Three motor pods of a survey multicopter have an opening in their outer side, and this cover fills it flush and carries the pod's position light. The pod's skin is 1.2 mm thick and round, 65 mm in outside radius at its top rim, and narrows downward at 5 degrees; its floor is 68 mm below the rim and joins the wall in an 18 mm round. From the rim the opening runs down 57 mm, is 46.2 mm wide and has 20 mm lower corners. The light's lens is 39 mm across and 1.15 mm thick at its edge, with a 21.8 mm spigot behind; its centre is 27 mm below the rim, square to the wall. The cover carries only its own weight, the light and the rotor's wash, in sun and rain. The year's need is 180.

A small curved cover with a stepped back, 180 a year, doesn't earn a mould. It is printed in PA12 powder and painted white.

The visible face follows the pod's outside and stops 0.2 mm short of the opening's sides and bottom; its top edge is level with the rim. The cover is 2.2 mm thick. The rear 0.9 mm of that reaches about 4 mm past the opening's sides and bottom as a lap. The lap lies 0.1 mm behind the pod's skin, which leaves room for adhesive, so the cover is bonded from inside and no screw shows.

The light sits in a round recess 39.4 mm across and 1.2 mm deep, so its lens comes level with the surface. A 22 mm hole passes the spigot. Between hole and recess edge there remains a ring 8.7 mm wide and 1 mm thick, which is the bonding face for the lens and keeps rain out of the pod.

CAD program (FreeCAD, mm):

```python
"""Light shield; the origin is on the pod's axis, 44 mm below its rim, and the pod's outer side faces -x."""

import math
import FreeCAD as App
import Part
from FreeCAD import Vector

GAP = 0.2
SKIN_WALL = 1.2
TUB_DRAFT = 5
TUB_EDGE = 18
POD_BOTTOM = -24
POD_TOP = 44
POD_RADIUS = 65
BAND_TONGUE, BAND_LAP = (46, -13, 20), 4  # round the light: width, bottom, corners
LIGHT_Z = 17
LIGHT_D = 39
LIGHT_BORE = 22


def slope(angle):
    return math.tan(math.radians(angle))


def band_region(grow):
    """What the cover takes of the pod's wall, grown by so much."""
    width, bottom, corner = BAND_TONGUE
    width, bottom, corner = width + 2 * grow, bottom - grow, corner + grow
    region = Part.makeBox(70, width, POD_TOP - bottom, Vector(-100, -width / 2, bottom))
    corners = [e for e in region.Edges
               if abs(e.CenterOfMass.z - bottom) < 0.01 and abs(e.CenterOfMass.y) > 1]
    return region.makeFillet(corner, corners)


def bowl(wall=0):
    """The round part of a pod, or the room inside a wall, which runs past the pod's top."""
    top, floor = POD_TOP + (wall > 0), POD_BOTTOM + wall
    rim, low = (POD_RADIUS - wall - (POD_TOP - z) * slope(TUB_DRAFT) for z in (top, floor))
    body = Part.makeCone(low, rim, top - floor, Vector(0, 0, floor))
    return body.makeFillet(TUB_EDGE - wall, [e for e in body.Edges if abs(e.CenterOfMass.z - floor) < 0.01])


LIGHT = Vector(-POD_RADIUS + (POD_TOP - LIGHT_Z) * slope(TUB_DRAFT), 0, LIGHT_Z)
LIGHT_DIR = Vector(-1, 0, -slope(TUB_DRAFT))
LIGHT_DIR.normalize()
LAP_DEPTH = SKIN_WALL + 1  # from the pod's outside to the back of the lap and of the ring behind the lens


def light_disc(d, depth=30):
    return Part.makeCylinder(d / 2, depth, LIGHT + LIGHT_DIR, LIGHT_DIR * -1)


lap = bowl(SKIN_WALL + 0.1).common(band_region(BAND_LAP))
lap = lap.cut(bowl(LAP_DEPTH))

cover = bowl().cut(bowl(SKIN_WALL + 0.2))
cover = cover.common(band_region(-GAP / 2))
cover = cover.fuse(lap).removeSplitter()
cover = cover.cut(light_disc(LIGHT_D + 2 * GAP).cut(bowl(SKIN_WALL)))
cover = cover.cut(light_disc(LIGHT_BORE))

result = cover.removeSplitter()
Part.show(result)
```
